- This part lets the hand of a light, hand-led arm pitch up and down.
- Datum: centre of the pitch axis; x forward, y along the axis.
- Pitch servo: two 16 mm discs, outer faces at y ±14.5, four 1.6 mm pilots on a 12 mm circle, screws no more than 3 mm in; 5.2 mm hub in the −y disc. The case nose sweeps 13 mm round the axis. The case is 20 mm high, with its sides at y ±11.5, and runs back into the link behind.
- In front it carries a flat plate, 36 × 22 mm, whose rear face lies at x 19. The plate has a central pin, 5 mm across and 2 high, and four 1.7 mm pilots at y ±8, z ±3. Its screws go in from behind.
- The link behind ends 19 mm from the axis, 22 mm high; the fork pitches 115° down and 60° up past it.
- Three 1.3 mm wires pass beside the servo case.
- Worst load: 5 N at the hand, x 125, any direction.
- Indoor use; 300 a year.

A U-shaped fork reaches both discs and leaves its inside open for a screwdriver. The web is 3 mm thick and starts 16 mm from the axis, 3 mm clear of the servo's nose. It is 22 mm high, which still passes the end of the link behind at 115° down.

The cheeks are 19 mm high and 3 mm thick at the pads. A low spigot snaps into the hub to centre the fork. Outside the pads they thin to 2 mm, so the wires have 4 mm between case and cheek. There, a load up or down bends only the cheek on the hub's side, as the other disc turns freely: 5 N × 114 mm over 120 mm³ gives about 5 MPa. Sideways is worse, as the cheeks bend across their 2 mm: with one disc taking all 5 N, 5 N × 16 mm over 12.7 mm³ and the pull along the cheek come to about 7 MPa. PLA bears some 50 MPa.

The web has a 5.4 mm hole for the plate's pin and four screw holes with 2 mm under the heads.

It is PLA, printed on edge, so the layers run round the U. The web is higher than the cheeks, so these start 1.5 mm above the bed and need support. Printed standing on its web, the cheeks would have layer joints across them, just where they bend and where they spring apart to snap on.

The model, in CadQuery:

```python
"""Wrist fork, turned half round z: here forward is -x, and the disc with the hub, the horn, is at +y. The other disc is the idler."""

import cadquery as cq

SERVO_T = 23
SERVO_FACE = SERVO_T / 2
HORN_CIRCLE = 12
HORN_PROUD = 3
HORN_FACE = SERVO_FACE + HORN_PROUD
HORN_DEPTH = 3  # the most that a screw may enter horn or idler
HUB_D = 5.2
CLEAR_D = 2.4
BORE_D = 4.2
SHORT_L = 5
HORN_SCREW_L = 6
HORN_SEAT = SHORT_L - HORN_DEPTH
LEAD_IN = 0.5
CORNER_BREAK = 1.2
CHEEK_T = HORN_SCREW_L - HORN_DEPTH
CHEEK_OUT = HORN_FACE + CHEEK_T
PAD_R, PAD_FOOT_R, RELIEF_R, RELIEF_DEPTH = 8.6, 11, 15, 1  # the cheeks are relieved round horn and idler, where the wires pass under them
CHEEK_IN = HORN_FACE + RELIEF_DEPTH
HUB_PLAY = 0.2
HUB_SNAP_H = 0.7
HUB_LEAD_IN = 0.4
WRIST_R, WRIST_H, WRIST_WEB_X, WRIST_WEB_T = 9.5, 22, 16, 3
SPIGOT_D = 5
SPIGOT_PLAY = 0.4
JOIN_L, JOIN_W, JOIN_SEAT = 16, 6, 2


def side(y):
    """The plane at y with x and z as its axes, facing away from the middle."""
    return cq.Plane(origin=(0, y, 0), xDir=(1, 0, 0), normal=(0, 1 if y > 0 else -1, 0))


def hub_spigot(high):
    """Stands on z = 0 and centres a link in the hub of its horn."""
    return cq.Workplane("XY").circle((HUB_D - HUB_PLAY) / 2).extrude(high).faces(">Z").edges().chamfer(HUB_LEAD_IN)


def cheek_relief():
    """The ring that is taken out of a fork; it leaves a pad on each cheek for horn and idler."""
    return (
        cq.Workplane("XY")
        .polyline([(PAD_R, -HORN_FACE), (PAD_FOOT_R, -CHEEK_IN), (RELIEF_R, -CHEEK_IN), (RELIEF_R, CHEEK_IN), (PAD_FOOT_R, CHEEK_IN), (PAD_R, HORN_FACE)])
        .close()
        .revolve(360, (0, 0, 0), (0, 1, 0))
    )


def cheek_spigot(horn):
    """On the side of the horn, 1 or -1: the cheeks spring apart until it drops into the hub."""
    return hub_spigot(HUB_SNAP_H).rotate((0, 0, 0), (1, 0, 0), horn * 90).translate((0, horn * HORN_FACE, 0))


web_back = -WRIST_WEB_X - WRIST_WEB_T
web = (
    cq.Workplane("XZ")
    .polyline([
        (web_back, -WRIST_H / 2),
        (-WRIST_WEB_X - CORNER_BREAK, -WRIST_H / 2),
        (-WRIST_WEB_X, -WRIST_H / 2 + CORNER_BREAK),
        (-WRIST_WEB_X, WRIST_H / 2 - CORNER_BREAK),
        (-WRIST_WEB_X - CORNER_BREAK, WRIST_H / 2),
        (web_back, WRIST_H / 2),
    ])
    .close()
    .extrude(CHEEK_OUT, both=True)
)

fork = (
    cq.Workplane("XZ")
    .moveTo(-WRIST_WEB_X, -WRIST_R)
    .lineTo(0, -WRIST_R)
    .threePointArc((WRIST_R, 0), (0, WRIST_R))
    .lineTo(-WRIST_WEB_X, WRIST_R)
    .close()
    .extrude(CHEEK_OUT, both=True)
    .cut(cq.Workplane("XY").box(2 * WRIST_WEB_X, 2 * HORN_FACE, WRIST_H))
    .cut(
        cq.Workplane("XY")
        .box(WRIST_WEB_X - PAD_FOOT_R, 2 * CHEEK_IN, WRIST_H, centered=(False, True, True))
        .translate((-WRIST_WEB_X, 0, 0))
    )
    .cut(cheek_relief())
    .union(cheek_spigot(1))
    .union(web)
)
fork = fork.faces("<X").edges("|Z").chamfer(LEAD_IN)

for y in (CHEEK_OUT, -CHEEK_OUT):
    fork = (
        fork.copyWorkplane(cq.Workplane(side(y)))
        .polarArray(HORN_CIRCLE / 2, 0, 360, 4)
        .cboreHole(CLEAR_D, BORE_D, CHEEK_T - HORN_SEAT, CHEEK_T + 1)
    )

# Pilot and screws of the roll plate
web_face = cq.Workplane("YZ", origin=(-WRIST_WEB_X, 0, 0))
fork = fork.copyWorkplane(web_face).pushPoints([(0, 0)]).hole(SPIGOT_D + SPIGOT_PLAY, WRIST_WEB_T + 1)
fork = (
    fork.copyWorkplane(web_face)
    .rarray(JOIN_L, JOIN_W, 2, 2)
    .cboreHole(CLEAR_D, BORE_D, WRIST_WEB_T - JOIN_SEAT, WRIST_WEB_T + 1)
)

result = fork
```
